Four 15 mm hydraulic tubes run along a jib one above another, at ±30 and ±66 mm from their common middle. Partway along, a split plastic clamp ties them together so that they cannot beat against each other. Its halves are 170 mm long and 25 mm wide, and 30 mm thick when closed. Two M6 × 40 screws pass through it at ±48 mm from the middle. There is no structure behind the clamp at this point, so this part must take the screws and spread their pull. It sees oil mist and dust, and three are needed a year.

Loose nuts would pull into the plastic and need a second spanner behind the tubes. A threaded steel strap spreads the load and holds both threads at the right distance.

- **Thickness:** 8 mm. The screws stick out 10 mm from the closed clamp, so they fill the whole thread and end 2 mm beyond it.
- **Width:** 25 mm, the same as the clamp, so nothing protrudes along the tubes.
- **Length:** 160 mm, 5 mm short of the clamp at each end, with corners rounded to 4 mm.

It is cut from S355 plate, drilled in a jig, threaded M6 at ±48 mm and zinc plated. Plating suits it better than paint, which would clog small threads.

The model, in FreeCAD:

```python
"""Clamp strap."""

import FreeCAD as App
import Part
from FreeCAD import Vector

SIDES = (-1, 1)
CLAMP_BOLT = 48
CLAMP_WIDE = 25
STRAP_THICK = 8


def holes(part, d, *centres):
    return part.cut([Part.makeCylinder(d / 2, STRAP_THICK + 2, Vector(x, y, -1)) for x, y in centres])


part = Part.makeBox(CLAMP_WIDE, 160, STRAP_THICK, Vector(-CLAMP_WIDE / 2, -80, 0))
part = part.makeFillet(4, [e for e in part.Edges if e.BoundBox.ZLength > STRAP_THICK / 2])
part = holes(part, 6, *[(0, s * CLAMP_BOLT) for s in SIDES])

result = part
Part.show(result)
```
